- A charging contact is bolted to a plastic block. This piece passes through the block, carries the current and takes the bolt's clamping force, so that the joint stays tight when the plastic creeps.
- Datum: the block's face under the contact.
- Block: 19 mm thick there, with an 8 mm hole. The nearest hole of the other pole is 22 mm away, at 42 V.
- In front: a copper contact 4 mm thick.
- Behind: a ring terminal of 8 mm diameter, or an M4 nut 7 mm across flats.
- An M4 screw runs through everything and clamps with about 2 kN.
- Current: 6 A.
- Indoor air, some damp from floor cleaning.
- 1,200 a year, four in each robot.

The part must conduct and must not yield, so it is free-cutting brass, turned from bar and nickel plated against tarnish.

The key size is the length: 19.1 mm under the flange, in a block 19 mm thick. The extra 0.1 mm means that contact, bush, terminal and nut clamp metal on metal, and the plastic carries none of the bolt's force.

The outside is 7.9 mm for the 8 mm hole, and the bore is 4.5 mm for M4. That leaves 33 mm² of brass: 2,000 N / 33 mm² = 60 MPa, and ample section for 6 A.

A flange of 12 x 2 mm gives terminal and nut a flat seat and cannot pull through the hole. Between it and the other pole's flange 10 mm stays free. A 0.3 mm chamfer leads the bush in.

The model, in build123d:

```python
"""Contact bush. z = 0 is the front of the flange; the datum, the block's face under the contact, lies at z = 19.1."""

from build123d import *

CLEARANCE = {3: 3.4, 4: 4.5, 5: 5.5, 6: 6.6, 8: 8.5, 18: 18.5, 22: 22.5}
BLOCK = (96, 20, 84)
CONTACT_SUNK = 1
CONTACT_PLAY = 0.2
CONTACT_BUSH = (8, BLOCK[1] - CONTACT_SUNK + 0.1)  # longer than its hole: screw and nut clamp only metal
CONTACT_FLANGE = (12, 2)
BASE = (Align.CENTER, Align.CENTER, Align.MIN)
TOP = (Align.CENTER, Align.CENTER, Align.MAX)

with BuildPart() as bush:
    Cylinder((CONTACT_BUSH[0] - CONTACT_PLAY / 2) / 2, CONTACT_BUSH[1], align=BASE)
    chamfer(bush.edges().sort_by(Axis.Z)[-1], 0.3)
    Cylinder(CONTACT_FLANGE[0] / 2, CONTACT_FLANGE[1], align=TOP)
    Hole(CLEARANCE[4] / 2)

result = bush.part
```
